Link a small robot's left arm to its shoulder drive. The datum is the drive's side-to-side axis, at the plane where its horn starts. The horn lies outboard of that plane: one 13 mm arm, 1.5 mm thick, with a 7 mm hub and an M2.5 centre screw. The torso's side is 0.6 mm inboard of the plane. A second axis runs fore and aft, 18 mm outboard and 8 mm lower. On it turns the upper arm's drive housing, whose front face is 8.5 mm ahead of the datum. Its equal horn lies 19.2 to 20.7 mm behind the datum, and a 5 mm pin, 3.2 mm long in its seat, is pressed in at the front last. The housing swings from 0 to 90 degrees outward, its upper corners sweeping a radius of 11.4 mm. Either drive can stall at 0.18 N m, and the drives run warm. Make 200 a year.

At stall the horn's arm pushes with about 0.18 / 0.011 = 16 N, and the whole arm hangs on one horn. A U-shaped fork links the two axes. It is printed in ABS, which stands the warm drives, and on its edge, so that the layers run round the U.

The bridge is 4 mm thick: a 1.5 mm horn pocket, a 1.6 mm web under the screw and a 0.9 mm recess for its head. Its outer side is then 14 mm from the lower axis, 2.6 mm clear of the housing's corners.

The rear cheek is 4 mm thick and holds the second horn in a pocket with 0.1 mm a side. The pocket leans 26 degrees to follow the slanting cheek. It is open at the tip, so the arm slides in without spreading the fork. The front cheek is 3.2 mm thick, to suit the pin, with a reamed 5 mm bore. Both end in a 6.2 mm radius.

The part in CadQuery (millimetres):

```python
"""Shoulder fork left, drawn with its bridge at the top. The lower axis is y; on the robot x points up, y to the rear and z inboard. The brief's datum is at (8, 0, 18)."""

import math
import cadquery as cq

HORN_HUB, HORN_ROOT, HORN_TIP, HORN_REACH, HORN_T = 7, 5.6, 3.8, 13, 1.5
HORN_TOP = 12.2
FIT = 0.15  # a side, where a part is pushed into a print
LEAD_IN = 0.4
SLEEVE_T, SLEEVE_DEPTH = 14.5, 17
EARS_AT = SLEEVE_DEPTH / 2
CHEEK = 4
IDLER_CHEEK = 3.2
CHEEK_R = 6.2
CHEEK_EDGE = 1
FORK_PLAY = 0.5
IDLER_FACE = -EARS_AT - FORK_PLAY
HORN_FACE = HORN_TOP - HORN_T  # from the ears to the face that the horn is let into
DRIVE_FACE = EARS_AT + HORN_FACE
FORK_FROM, FORK_TO = IDLER_FACE - IDLER_CHEEK, DRIVE_FACE + CHEEK
HORN_WEB, HUNG_WEB, HORN_CLEAR, HORN_SINK = 1, 1.6, 2.8, 5.6  # the thicker web where a whole limb hangs on the output
HORN_FIT, HORN_END_PLAY = 0.1, 0.15
PIN_BORE = 5
PIN_SINK = 0.5
SHOULDER_OUT, SHOULDER_DROP, SHOULDER_FORK_W, SHOULDER_CORNER = 18, 8, 13.2, 2.5
SHOULDER_HORN_LEAN, SHOULDER_KINKS = 26, (6, 7.5)  # lower and upper edge


def tangent(point, centre, radius, turn):
    """Where a line from the point touches the circle; turn 1 goes anticlockwise round it."""
    dx, dy = point[0] - centre[0], point[1] - centre[1]
    angle = math.atan2(dy, dx) + turn * math.acos(radius / math.hypot(dx, dy))
    return centre[0] + radius * math.cos(angle), centre[1] + radius * math.sin(angle)


def nearest(body, *points):
    return body.newObject([body.edges(cq.selectors.NearestToPointSelector(point)).val() for point in points])


def horn_outline(hub=0.0, flank=0.0, end=0.0):
    """The horn, or with room at its hub, flanks and end its pocket."""
    tip = HORN_REACH - HORN_TIP / 2 + end
    root_y, tip_y = HORN_ROOT / 2 + flank, HORN_TIP / 2 + flank
    return (
        cq.Sketch()
        .circle(HORN_HUB / 2 + hub)
        .polygon([(0, -root_y), (tip, -tip_y), (tip, tip_y), (0, root_y), (0, -root_y)])
        .push([(tip, 0)])
        .circle(tip_y)
        .reset()
        .clean()
    )


def horn_web(straddles):
    return HORN_WEB if straddles else HUNG_WEB


def horn_seat(straddles=True):
    """The horn's pocket and its screw's hole. A fork that straddles the servo has the pocket open to the cheek's tip, and the idler's bore in line."""
    outer = HORN_FACE + CHEEK
    face = cq.Plane.XY(origin=(0, 0, HORN_FACE))
    outline = horn_outline(HORN_FIT, HORN_FIT, HORN_END_PLAY)
    if straddles:  # flared way in for the hub
        mouth = HORN_HUB / 2 + HORN_FIT
        flare = mouth + 2 * LEAD_IN
        outline = outline.polygon(
            [(0, -mouth), (0, mouth), (-HORN_REACH, flare), (-HORN_REACH, -flare), (0, -mouth)]
        ).clean()
    room = cq.Workplane(face).placeSketch(outline).extrude(HORN_T)
    if not straddles:  # a wider first step leads the horn in
        step = horn_outline(2 * FIT, 2 * FIT, HORN_END_PLAY)
        room = room.union(cq.Workplane(face).placeSketch(step).extrude(2 * FIT))

    top = cq.Workplane("XY", origin=(0, 0, outer))
    room = room.union(top.circle(HORN_CLEAR / 2).extrude(-CHEEK))
    room = room.union(top.circle(HORN_SINK / 2).extrude(-(CHEEK - HORN_T - horn_web(straddles)), combine=False))

    if straddles:
        low, high = FORK_FROM - EARS_AT, IDLER_FACE - EARS_AT
        bore = (
            cq.Workplane("XZ")
            .polyline([
                (0, low),
                (PIN_BORE / 2 + PIN_SINK, low),
                (PIN_BORE / 2, low + PIN_SINK),
                (PIN_BORE / 2, high - LEAD_IN),
                (PIN_BORE / 2 + LEAD_IN, high),  # the pin's barb comes out here
                (0, high),
            ])
            .close()
            .revolve(360, (0, 0), (0, 1))
        )
        room = room.union(bore)
    return room.val()


def fork(right, left, radius, bridge, corner, horn_lean, edge=CHEEK_EDGE):
    """A fork about the y axis, its bridge above, its horn in the cheek at +y. right, left: a cheek's edges, from the bridge's top toward the round tip."""
    top = right[0][1]
    ends = tangent(left[-1], (0, 0), radius, 1), tangent(right[-1], (0, 0), radius, -1)
    body = (
        cq.Workplane("XZ", origin=(0, FORK_TO, 0))
        .polyline([ends[1], *right[::-1], *left, ends[0]])
        .threePointArc((0, -radius), ends[1])
        .close()
        .extrude(FORK_TO - FORK_FROM)
    )
    middle = (FORK_FROM + FORK_TO) / 2
    body = nearest(body, *[(x, middle, z) for x, z in right[1:] + left[1:]]).fillet(5)

    under, tip = top - bridge, -2 * radius
    yoke = (
        cq.Workplane("YZ")
        .polyline([
            (FORK_FROM, tip), (IDLER_FACE, tip), (IDLER_FACE, under), (DRIVE_FACE, under),
            (DRIVE_FACE, tip), (FORK_TO, tip), (FORK_TO, top), (FORK_FROM, top),
        ])
        .close()
        .extrude(2 * SLEEVE_T, both=True)
    )
    yoke = nearest(yoke, (0, FORK_FROM, top), (0, FORK_TO, top)).fillet(corner)
    yoke = nearest(yoke, (0, IDLER_FACE, under), (0, DRIVE_FACE, under)).fillet(1)

    body = body.intersect(yoke)
    body = body.faces("<Y or >Y").edges("not >Z").fillet(edge)
    ears = cq.Plane(origin=(0, EARS_AT, 0), xDir=leaning(horn_lean), normal=(0, 1, 0))
    return body.cut(horn_seat().moved(ears.location))


def leaning(degrees):
    """Upward, leaning toward +x."""
    return math.sin(math.radians(degrees)), 0, math.cos(math.radians(degrees))


SHOULDER_MOUNT = cq.Plane(origin=(SHOULDER_DROP, 0, SHOULDER_OUT + HORN_FACE), xDir=(0, 1, 0), normal=(0, 0, -1))


def make_shoulder_fork_left():
    lower, upper = SHOULDER_DROP - SHOULDER_FORK_W / 2, SHOULDER_DROP + SHOULDER_FORK_W / 2
    part = fork(
        [(upper, SHOULDER_OUT), (upper, SHOULDER_OUT - SHOULDER_KINKS[1])],
        [(lower, SHOULDER_OUT), (lower, SHOULDER_OUT - SHOULDER_KINKS[0])],
        CHEEK_R, CHEEK, SHOULDER_CORNER, SHOULDER_HORN_LEAN,
    )
    return part.cut(horn_seat(False).moved(SHOULDER_MOUNT.location))


result = make_shoulder_fork_left()
```
